- One of five brackets that hold a cable track in front of a crane girder.
- Datum: the girder's top face and centre plane; distances run toward the track.
- Girder: flange edges at ±80 mm, M8 threads at −45 and +45 mm.
- Track clamp: M8 from above at 630 mm, its top level with the girder's top face.
- Conduit clip: an M6 bolt from below at 261 mm, the clip's top at the same level.
- Load: up to 200 N at the track when the cable carriers bunch up.
- The track should sag no more than about 5 mm there.
- Indoors, with salty damp.
- 100 a year.

All the fixings lie at one level, so a straight bar across the girder's top serves them all. A flat bar would have to be thick to stay stiff over 550 mm. A 30 × 30 × 3 channel with its legs up is light, and the screw heads sit between the legs.

At the flange's edge, 200 N × 550 mm gives 110 N m. The channel's weaker modulus is about 1,200 mm³, so it sees 90 MPa and sags 2.3 mm at the track. S235 is enough.

It is sawn to 750 mm: from the flange's far edge to 40 mm past the track's screw. Three 9 mm holes and one of 6.6 mm go through the web in a drill jig. Zinc plating follows, which also reaches inside the channel.

CAD program (build123d, mm):

```python
"""Festoon arm, along z toward the track, from the flange's far edge, 80 mm behind the girder's centre plane.

Its web lies on y = 0, the girder's top face, and its legs point up, to +y.
The constants that end in _Y count from the centre plane, away from the track.
"""

from collections import namedtuple
from build123d import *

Section = namedtuple("Section", "w h wall r")
Y = Vector(0, 1, 0)
CLEAR = {5: 5.5, 6: 6.6, 8: 9, 10: 11, 12: 13.5, 16: 17.5, 20: 22}
FESTOON_ARM, FESTOON_ARM_LENGTH, FESTOON_ARM_END, FESTOON_SCREW_Y = Section(30, 30, 3, 0), 750, 80, (-45, 45)
TRACK_Y = -630
CLIP_FOOT = 26
BRIDGE_CONDUIT_Y = -235
FESTOON_ARM_HOLES = [(FESTOON_ARM_END - y, CLEAR[8]) for y in (*FESTOON_SCREW_Y, TRACK_Y)] + [(FESTOON_ARM_END - BRIDGE_CONDUIT_Y + CLIP_FOOT, CLEAR[6])]

w, h, wall, _ = FESTOON_ARM
with BuildPart() as arm:
    with BuildSketch():
        Rectangle(w, h, align=(Align.CENTER, Align.MIN))
        with Locations((0, wall)):
            Rectangle(w - 2 * wall, h, align=(Align.CENTER, Align.MIN), mode=Mode.SUBTRACT)
    extrude(amount=FESTOON_ARM_LENGTH)
    for z, d in FESTOON_ARM_HOLES:
        with Locations(Plane((0, 0, z), z_dir=Y)):
            Hole(d / 2, wall)

result = arm.part
```
